- The pivot on a trailer's frame from which a leaf spring's shackle swings.
- It is joined to the flat underside of a side rail, a steel box tube 40 mm wide with 3 mm walls. The pivot's axis runs across the rail, 22.5 mm below that face.
- It holds a bronze bush, 18.04 mm outside and 45 mm long, as a press fit.
- Two shackle links swing beside it; their inner faces are 46 mm apart.
- At 3 g with a full load, the links push up with 11,000 N, 28 degrees from the vertical.
- Spray, salt and grit; the frame is coated after welding.
- Two per trailer, 300 trailers a year.

A short piece of square tube does this job with one saw cut and one bore. I take 45 x 45 x 4 mm in S235, 60 mm long, lying along the rail. Its width matches the bush and leaves 0.5 mm to each link. Its half height puts the pivot 22.5 mm below the rail.

The load pushes upward into the rail. The tube's side walls carry it from the bush, and they stand almost in line with the rail's own walls. Bearing is 11,000 / (2 x 4 x 18) = about 76 MPa. A folded bracket would need bending and would still have to be bored.

The 18 mm hole is drilled and reamed through both walls in one pass, so the bush enters straight. It is masked during coating to keep the press fit. The ends stay open, so no vent is needed.

The model, in CadQuery:

```python
"""Rear hanger."""

import cadquery as cq

LEAF_W = 45
EYE_BUSH_D = 18


def box_section(w, h, wall, length):
    """Box tube along x, centred on the origin."""
    outer = cq.Workplane("XY").box(length, w, h).edges("|X").fillet(wall + 1)
    inner = (
        cq.Workplane("XY")
        .box(length, w - 2 * wall, h - 2 * wall)
        .edges("|X")
        .fillet(1)
    )
    return outer.cut(inner)


HANGER_W = 60

eye = cq.Workplane("XZ").circle(EYE_BUSH_D / 2).extrude(LEAF_W / 2, both=True)

result = box_section(LEAF_W, LEAF_W, 4, HANGER_W).cut(eye)
```
